Behind a lathe steady rest, this part anchors a fixed piston rod and leads oil at up to 70 bar to it; the rod pushes it away from the body with 48 kN. On the rod's axis, measured from the body's rear face, the rod has an M24 x 1.5 thread that ends 13 mm behind the face, a 28.5 mm neck and a shoulder 27.5 mm across that must seat 1 mm behind the face, and a 12 mm tube inside it, which reaches up to 28.5 mm behind the face, carries the closing oil while the opening oil flows round the tube. The rear wall has a 44 mm wide slot, round about the rod's axis at one end and open toward the other side, where a cover lies 30 mm from the axis, and four M8 threads at 31.5 mm above and below and 40 mm to each side; two M14 x 1.5 couplings, up to 28 mm across, must point out sideways away from the slot's open side, and 200 are needed a year.

The rod's shoulder presses on a ring only 27.5 by 24 mm wide, so 48 kN makes about 340 MPa there. That calls for 42CrMo4, milled from a block and blackened.

The block measures 120 x 84 x 40 mm. Four sunk M8 screws carry 12 kN each. A 6 mm spigot, round on one side and square on the other, drops into the slot and keeps the block square. It has 0.15 mm of play, so the rod can find its own axis before the screws are tightened.

The two ports are staggered in height and depth, 29 mm apart, which leaves 1 mm between 28 mm couplings. The upper one opens into the chamber round the tube. The lower one meets a 6 mm cross drilling that rises from the underside to the tube's end. A ball expander plugs its mouth.

CAD program (CadQuery, mm):

```python
"""Port block, drawn from the body's rear face on the rod's axis: Z points into the body, Y up and X toward the slot's open side."""

from math import radians, tan
import cadquery as cq

CLEAR = {3: 3.4, 4: 4.5, 6: 6.6, 8: 9}
LEAD_IN = 0.5
DEBURR = 0.3
GAP_HALF = 30
REAR_X = -276
ROD_THREAD_D = 24
ROD_THREAD_L = 12
FINE_PITCH = 1.5
ROD_SHOULDER_X = -277
ROD_NECK_D = 28.5
M8_SINK_D = 14
M8_SINK = 8.5
TUBE_D = 12
TUBE_BORE_D = 6
BLOCK_SIZE, BLOCK_L, BLOCK_R = (120, 84), 40, 5
BLOCK_SPIGOT_D, BLOCK_SPIGOT_L = 44, 6  # the spigot drops into a slot of the rear wall, whose sides keep the block square
BLOCK_SCREWS = (40, 31.5)
RISER_D, RISER_DEEP, EXPANDER_D, EXPANDER_L, EXPANDER_SINK = 6, 46, 7, 7.5, 0.3  # the cross drilling and its sealing plug
BLOCK_CHAMBER, BLOCK_TUBE_SEAT, BLOCK_RISER_Z = -22.5, -28.5, -33
PORT_D, PORT_THREAD, PORT_BORE_D = 14, 13, 8  # M14 x 1.5 ports in a flat face for the seal, as ISO 9974-1
OPEN_PORT, CLOSE_PORT = (9, -17.5), (-17.5, -29.5)  # 29 apart, for couplers up to 28 across


def spigot_outline(d, length):
    """Across the cylinder's axis: round, and square toward the cover, which lies along +X."""
    r = d / 2
    return (
        cq.Workplane("XY")
        .moveTo(0, r)
        .lineTo(length, r)
        .lineTo(length, -r)
        .lineTo(0, -r)
        .threePointArc((-r, 0), (0, r))
        .close()
    )


BLOCK_FIT_D, BLOCK_SPIGOT_END = BLOCK_SPIGOT_D - 0.15, GAP_HALF - 0.2  # the rod finds its own axis before the block is tightened
BLOCK_SHOULDER = ROD_SHOULDER_X - REAR_X
BLOCK_PASSAGES = [(OPEN_PORT, BLOCK_SIZE[0] / 2 - 6), (CLOSE_PORT, BLOCK_SIZE[0] / 2 + 1)]

ports = (
    cq.Workplane("XY")
    .rect(*BLOCK_SIZE)
    .extrude(-BLOCK_L)
    .edges("|Z")
    .fillet(BLOCK_R)
    .faces("|Z")
    .edges()
    .chamfer(DEBURR)
)
spigot = (
    spigot_outline(BLOCK_FIT_D, BLOCK_SPIGOT_END)
    .extrude(BLOCK_SPIGOT_L)
    .faces(">Z")
    .edges()
    .chamfer(LEAD_IN)
)
ports = ports.union(spigot)

# The stepped bore on the rod's axis: neck, thread, chamber, tube seat and tube bore
thread_end = BLOCK_SHOULDER - ROD_THREAD_L - 3
core_r = (ROD_THREAD_D - FINE_PITCH) / 2
bore = (
    cq.Workplane("XZ")
    .polyline([
        (0, BLOCK_SPIGOT_L),
        (ROD_NECK_D / 2 + 1, BLOCK_SPIGOT_L),
        (ROD_NECK_D / 2, BLOCK_SPIGOT_L - 1),
        (ROD_NECK_D / 2, BLOCK_SHOULDER),
        (ROD_THREAD_D / 2, BLOCK_SHOULDER),
        (ROD_THREAD_D / 2, thread_end),
        (core_r, thread_end),
        (core_r, BLOCK_CHAMBER),
        (TUBE_D / 2 + 1, BLOCK_CHAMBER),
        (TUBE_D / 2, BLOCK_CHAMBER - 1),
        (TUBE_D / 2, BLOCK_TUBE_SEAT),
        (TUBE_BORE_D / 2, BLOCK_TUBE_SEAT),
        (TUBE_BORE_D / 2, BLOCK_RISER_Z - 1),
        (0, BLOCK_RISER_Z - 1),
    ])
    .close()
    .revolve(360, (0, 0), (0, 1))
)
ports = ports.cut(bore)

for at, reach in BLOCK_PASSAGES:
    for d, depth in ((PORT_D, PORT_THREAD), (PORT_D - FINE_PITCH, PORT_THREAD + 3), (PORT_BORE_D, reach)):
        passage = (
            cq.Workplane("YZ", origin=(-BLOCK_SIZE[0] / 2, 0, 0))
            .moveTo(*at)
            .circle(d / 2)
            .extrude(depth)
        )
        ports = ports.cut(passage)

# The riser and its plug's seat, with the cones that their drills leave
slope = tan(radians(118 / 2))
seat_end = EXPANDER_L + EXPANDER_SINK
riser = (
    cq.Workplane("XY", origin=(0, -BLOCK_SIZE[1] / 2, BLOCK_RISER_Z))
    .polyline([
        (0, 0),
        (EXPANDER_D / 2, 0),
        (EXPANDER_D / 2, seat_end),
        (RISER_D / 2, seat_end + (EXPANDER_D - RISER_D) / 2 / slope),
        (RISER_D / 2, RISER_DEEP),
        (0, RISER_DEEP + RISER_D / 2 / slope),
    ])
    .close()
    .revolve(360, (0, 0), (0, 1))
)
ports = ports.cut(riser)

ports = (
    ports.faces("<Z")
    .workplane(origin=(0, 0, -BLOCK_L))
    .rarray(2 * BLOCK_SCREWS[0], 2 * BLOCK_SCREWS[1], 2, 2)
    .cboreHole(CLEAR[8], M8_SINK_D, M8_SINK)
    .faces("<Z")
    .edges(cq.selectors.RadiusNthSelector(-1))
    .chamfer(DEBURR)
)

result = ports
```
